Two of these join a pipe crawler's hull to its track frames, one at the front and one behind the middle. The front one also carries the camera's guard.

Datum: the bar's middle, x forward.
- The hull's flat underside lies on top. It has M5 threads at x -12.5, 39 mm to each side.
- The track frames' inner plates stand 111 mm to each side. Each has two 5.5 mm holes, at x -12.5 and +12.5, 5 mm below the hull's underside.
- The guard's bracket lies on top at the front bar, with 5.5 mm holes at x +12.5, 16 mm to each side.
- Worst load from the ground: 170 N on one track, 142 mm from the middle, on one bar alone.
- A knock on the guard: 150 N down, 180 mm ahead of the bar's middle.
- The hull is 155 mm above the floor; 120 mm must stay clear, screw heads included.
- 120 bars a year, in sewage.

Both loads end in a flat bar under the hull. I choose 38 x 10 mm aluminium, 222.1 mm long, milled from plate and anodised black.

The ground load acts 103 mm outside the hull's screws and gives 17.5 N m there. With a 5.5 mm hole taken out, the section modulus is 542 mm³ and the stress 32 MPa.

The guard's knock twists the bar by 27 N m, half to each end. Two M5 screws 25 mm apart take that as about 540 N each; a single screw would leave the twist to the hull's screws. Their threads run 13 mm into the ends, centred in the 10 mm thickness, and are cut in a jig.

The hull's screws come from below, so with their 5 mm heads the bar takes 15 of the 35 mm available. Both bars get the guard's two threads, and there is only one kind to make and stock.

CAD program (FreeCAD, mm):

```python
"""Cross bar."""

import FreeCAD as App
import Part
from FreeCAD import Vector

Y = Vector(0, 1, 0)
Z = Vector(0, 0, 1)
BOTH = (-1, 1)
COARSE = {2: 0.4, 2.5: 0.45, 3: 0.5, 4: 0.7, 5: 0.8, 6: 1, 8: 1.25}
CLEARANCE = {2: 2.4, 2.5: 2.9, 3: 3.4, 4: 4.5, 5: 5.5, 8: 8.4}


def tapped(spots, way, d, depth, through=False):
    cutters = []
    for at in spots:
        mouth = Vector(*at)
        cutter = Part.makeCylinder(d / 2, depth, mouth, way)
        if not through:
            pitch = COARSE[d]
            core = round(d - pitch + 0.001, 2 if d < 3 else 1)
            drilled = depth + 2 * pitch
            drill = Part.makeCylinder(core / 2, drilled, mouth, way)
            tip = Part.makeCone(core / 2, 0, 0.3 * core, mouth + way * drilled, way)
            cutter = cutter.fuse([drill, tip]).removeSplitter()
        cutters.append(cutter)
    return cutters


def cleared(spots, way, d, depth):
    return [Part.makeCylinder(CLEARANCE[d] / 2, depth, Vector(*at), way) for at in spots]


TRACK_Y = 142
PLATE_T = 4.76
PLATE_GAP = 52.4
UNIT_HALF = PLATE_GAP / 2 + PLATE_T
INNER_Y = TRACK_Y - UNIT_HALF
BAR_W = 38
BAR_T = 10
BAR_SPREAD = 12.5
BAR_FOOT_Y, GUARD_SCREW_Y = 39, 16
BAR_END_TAPS = [h for s in BOTH for h in tapped([(k * BAR_SPREAD, s * INNER_Y, 0) for k in BOTH], Y * -s, 5, 13)]
BAR_HOLES = cleared([(-BAR_SPREAD, s * BAR_FOOT_Y, -BAR_T / 2) for s in BOTH], Z, 5, BAR_T)
BAR_GUARD_TAPS = tapped([(BAR_SPREAD, s * GUARD_SCREW_Y, BAR_T / 2) for s in BOTH], Z * -1, 5, BAR_T, True)

bar = Part.makeBox(BAR_W, 2 * INNER_Y, BAR_T, Vector(-BAR_W / 2, -INNER_Y, -BAR_T / 2))
bar = bar.cut(BAR_END_TAPS + BAR_HOLES + BAR_GUARD_TAPS)

result = bar
Part.show(result)
```
